- Drives the rear axle of a solar toy car. One motor turn must move the gear by one tooth, and the wheels must not be able to turn the motor back.
- Datum: the motor's front face, on the shaft axis. The shaft is 2 mm across and 14 mm long, with a knurl 2.2 mm across from 9 to 12 mm. A lid covers the first 1.4 mm.
- Gear: ten straight teeth of module 1.5, 20 degrees, 5 mm wide, 18 mm over the tips; at the pitch circle each tooth is 0.1 mm thinner than half the pitch. Its axis crosses at right angles, 27.5 mm from the datum and 12.75 mm below the shaft.
- Children assemble the frame, so the distance between the axes can close by 0.3 mm.
- Nothing supports the far end.
- Torque: up to 1.05 mN m. It runs dry against a nylon gear.
- 20,000 a year.

One tooth per turn means a single thread with a lead of pi x 1.5 = 4.71 mm. At 12.5 mm outside, its pitch radius is 5.25 mm and its lead angle 8.1 degrees. Dry acetal on nylon has a friction angle near 15 degrees, so the pair locks.

For the loose frame the thread is slim and deep: a 1 mm crest and a 6.2 mm root. That leaves 0.65 mm between gear tip and root, and 0.73 mm of side play in the middle plane.

The worm is 33 mm long and starts 2.5 mm from the motor, clear of the lid. Thread is needed only near the gear, so the first 13.5 mm are a plain hub of 11.5 mm. Inside it, a 4.8 mm boss grips the shaft over 11.5 mm; the bore is 0.01 mm tight to centre it, and the knurl bites in.

It is injection moulded. Four jaws part round the thread, and a pin from each end cores it to walls of about 1.4 mm, which also keeps the unsupported end light.

The model, in CadQuery:

```python
"""Worm. Along z from the motor's side: a hollow hub with a boss for the shaft, then the thread.

z = 0 is the worm's end, 2.5 mm from the motor's front face; +y is up, and the gear lies below.
"""

from math import pi, radians, tan
import cadquery as cq

GRID = 15
HALF = GRID / 2
LEAD_IN = 0.3
WALL = 1.4  # left round the cores
DRAFT = 1
LONG_GIRDER = 4 * GRID
MODULE, TEETH, PRESSURE_ANGLE = 1.5, 10, 20
LEAD = pi * MODULE  # one start, right-handed
WORM_D, WORM_ROOT_D, WORM_CREST = 12.5, 6.2, 1  # the slim, deep thread takes up the play of axle, gear and bushes
WORM_L, WORM_THREAD_FROM = 33, 13.5
WORM_HUB_D, WORM_HUB_L = 11.5, 15.5
WORM_BOSS_D, WORM_CORE_D = 4.8, 3.4
WORM_GAP = 2.5  # from the motor's face
SHAFT_PRESS = 0.01  # centres the worm; the shaft's knurl bites in and holds it
SHAFT_D, SHAFT_L = 2, 14
FLANGE_T = 5
BRACKET_X = LONG_GIRDER + HALF
CORNER_X = BRACKET_X + GRID
REAR_X = CORNER_X + 2 * GRID
MOTOR_X = CORNER_X + FLANGE_T / 2
GEAR_TURN = 10  # degrees that the gear's top tooth leans toward the motor
WORM_CREST_AT = REAR_X - MOTOR_X - WORM_GAP - radians(GEAR_TURN) * MODULE * TEETH / 2  # along the worm's top

outer, root, slope = WORM_D / 2, WORM_ROOT_D / 2, tan(radians(PRESSURE_ANGLE))
gap = (LEAD - WORM_CREST) / 2
first = WORM_THREAD_FROM - 2 * LEAD + (WORM_CREST_AT + LEAD / 2 - WORM_THREAD_FROM) % LEAD  # where the groove starts, on top
path = cq.Wire.makeHelix(LEAD, LEAD, outer)
turn = (
    cq.Workplane("XZ")
    .polyline([
        (root, (outer - root) * slope - gap),
        (outer + LEAD_IN, -gap - LEAD_IN * slope),
        (outer + LEAD_IN, gap + LEAD_IN * slope),
        (root, gap - (outer - root) * slope),
    ])
    .close()
    .sweep(path, isFrenet=True)
    .rotate((0, 0, 0), (0, 0, 1), 90)
)

worm = cq.Workplane("XY", origin=(0, 0, WORM_THREAD_FROM)).circle(outer).extrude(WORM_L - WORM_THREAD_FROM)
for k in range(round((WORM_L - first) / LEAD) + 1):
    worm = worm.cut(turn.translate((0, 0, first + k * LEAD)))
worm = (
    worm
    .union(cq.Workplane("XY").circle(WORM_HUB_D / 2).extrude(WORM_HUB_L))
    .cut(cq.Workplane("XY").circle((SHAFT_D - SHAFT_PRESS) / 2).extrude(SHAFT_L - WORM_GAP))
    .faces("<Z").edges(cq.selectors.RadiusNthSelector(0)).chamfer(LEAD_IN)
)

hollow, room, lean = WORM_HUB_D / 2 - WALL, WORM_HUB_L - WALL, tan(radians(DRAFT))
cores = (
    cq.Workplane("XZ")
    .polyline([(WORM_BOSS_D / 2, 0), (hollow, 0), (hollow - room * lean, room), (WORM_BOSS_D / 2 + room * lean, room)])
    .close()
    .polyline([(0, room), (WORM_CORE_D / 2 - (WORM_L - room) * lean, room), (WORM_CORE_D / 2, WORM_L), (0, WORM_L)])
    .close()
    .revolve(360, (0, 0, 0), (0, 1, 0))
)

result = worm.cut(cores)
```
